- Fixed tube that guides a robot's cable harness up through its turning first joint and keeps the joint's grease out. 400 a year.
- Heights count from the base's machined seat.
- Base: a recess 76 mm across and 3 mm deep, with a 44 mm hole below it.
- A reducer is bolted down on the seat and must bear on the base alone. Its O-ring, 67 mm bore and 2 mm cord in a groove 1.5 mm deep, seals on whatever fills the recess.
- A gear with a 48 mm bore turns round the tube at up to 1,010 rpm, up to 112.5 mm.
- A 45 × 62 × 8 lip seal sits at 114 to 122 mm. It comes down over the tube with the turret and turns at 32 rpm.
- The harness needs 36 mm clear inside a plastic lining with a 1.5 mm wall.
- Top no higher than 135 mm.

The seal sets the outside at 45 mm, which leaves 1.5 mm to the turning gear. Harness and lining set the bore at 39 mm, so the wall is 3 mm.

It is turned from hollow bar of C45, whose surface can be hardened where the lip runs. That track and the flange's rim are ground.

The flange is 76.06 mm across and is pressed into the 76 mm recess, so it needs no screws under the reducer. It is 2.85 mm thick and lies 0.15 mm below the seat. The reducer therefore touches only the base, while the O-ring is still squeezed from 2 to 1.65 mm, about a sixth.

The tube ends 128 mm above the seat. Its last 5 mm taper to 41.5 mm, so that the lip rides up without being cut. The full diameter runs to 123 mm, just past the seal.

The part in CadQuery (millimetres):

```python
"""Base cable sleeve."""

import cadquery as cq

BASE_SEAT = 200
SLEEVE_D, SLEEVE_BORE, SLEEVE_FLANGE, SLEEVE_TOP = 45, 39, 76, 328
SEAL_LEAD = (3.5, 5)  # DIN 3760: the cone that enters a seal's lip is so much under the shaft, and so long
SLEEVE_1_L = SLEEVE_TOP - BASE_SEAT
SLEEVE_1_RIM = SLEEVE_FLANGE + 0.06
SLEEVE_SUNK = 0.15  # the flange lies so far under the base's seat, so that reducer 1 bears on the base alone
SLEEVE_1 = [
    (SLEEVE_1_RIM / 2, -3),
    (SLEEVE_1_RIM / 2, -SLEEVE_SUNK),
    (SLEEVE_D / 2, -SLEEVE_SUNK),
    (SLEEVE_D / 2, SLEEVE_1_L - SEAL_LEAD[1]),
    ((SLEEVE_D - SEAL_LEAD[0]) / 2, SLEEVE_1_L),
    (SLEEVE_BORE / 2, SLEEVE_1_L),
    (SLEEVE_BORE / 2, -3),
]

sleeve = (
    cq.Workplane("XZ")
    .polyline(SLEEVE_1)
    .close()
    .revolve(360, (0, 0), (0, 1))
    .faces("<Z")
    .edges()
    .chamfer(0.5)
    .faces(">Z")
    .edges(cq.selectors.RadiusNthSelector(0))
    .chamfer(0.3)
)

result = sleeve
```
